- Job: tie an outrunner motor's magnet ring to its shaft and carry the propeller, all under water. Four to a vehicle, 1,200 a year.
- Heights are along the shaft from one datum plane.
- Magnet ring: 25 mm bore, 27 mm outside, ends at 28.5 mm; bonded on.
- Shaft: knurled seat of 3.06 mm diameter, pressed in from below. A thrust washer, 8 mm across, has its upper face at 25.5 mm and must be clamped.
- Coils end at 24 mm and stand still.
- Propeller: cup with a 27.1 mm bore, its roof seated at 29.5 mm; two M2 screws 7 mm from the axis, on opposite sides.
- Air must escape upward and water run through: the roof has four 4.5 mm holes on an 8.2 mm radius, 60 degrees either side of the screws.
- Torque 0.25 N m at peak, 5,000 rpm, fresh or salt water.

Running true is what counts at 5,000 rpm, so bore, spigot and outer face are turned on one axis, in 6061-T6. Anodising protects it, with the fits masked.

The disc is 3.5 mm thick. Its 24.96 mm spigot enters the magnet ring by 2.5 mm and centres it for bonding, while a 27 mm rim sits on the ring's end. The underside at 26 mm stays 2 mm above the coils.

In the middle an 8 mm boss stands 0.5 mm lower and meets the thrust washer over its full width. It also lengthens the shaft's bore to 4 mm. At peak the seat carries 0.25 / 0.0015 = 167 N over some 31 mm², about 5 MPa in shear.

Two M2 threads take the propeller, and four 4.5 mm holes line up with those in its roof.

The part in build123d (millimetres):

```python
"""Rotor bell. End bell between the shaft and the magnet ring."""

import math
from build123d import *

FLUSH_D = 4.5
FLUSH_R = 8.2
FLUSH_ANGLES = (60, 120, 240, 300)
TUBE_TOP = 24
BUSH_FLANGE = 0.8
THRUST_WASHER = (3.2, 8, 0.5)
SEAT_D = 3
END_PLAY = 0.2
ROTOR_D, ROTOR_BORE, ROTOR_Z, ROTOR_L = 27, 25, 6, 22.5
BELL_TOP, BELL_T, BELL_SCREW_R = 29.5, 3.5, 7
SHOULDER_Z = TUBE_TOP + BUSH_FLANGE + END_PLAY
BELL_Z = SHOULDER_Z + THRUST_WASHER[2]
UP = (Align.CENTER, Align.CENTER, Align.MIN)


def polar(r, angle):
    return r * math.cos(math.radians(angle)), r * math.sin(math.radians(angle))


def half_section(*points):
    """The half section of a round piece through (radius, z) points."""
    with BuildSketch(Plane.XZ) as section:
        with BuildLine():
            Polyline(*points, close=True)
        make_face()
    return section.sketch


FLUSH_HOLES = [polar(FLUSH_R, angle) for angle in FLUSH_ANGLES]

seat, rim, under = ROTOR_BORE / 2 - 0.02, ROTOR_Z + ROTOR_L, BELL_TOP - BELL_T
with BuildPart() as bell:
    revolve(half_section((SEAT_D / 2, BELL_Z), (4, BELL_Z), (4, under), (seat - 0.3, under), (seat, under + 0.3), (seat, rim), (ROTOR_D / 2, rim), (ROTOR_D / 2, BELL_TOP), (SEAT_D / 2, BELL_TOP)), Axis.Z)
    with PolarLocations(BELL_SCREW_R, 2):
        Cylinder(1, BELL_TOP, align=UP, mode=Mode.SUBTRACT)
    with Locations(*FLUSH_HOLES):
        Hole(FLUSH_D / 2)

result = bell.part
```
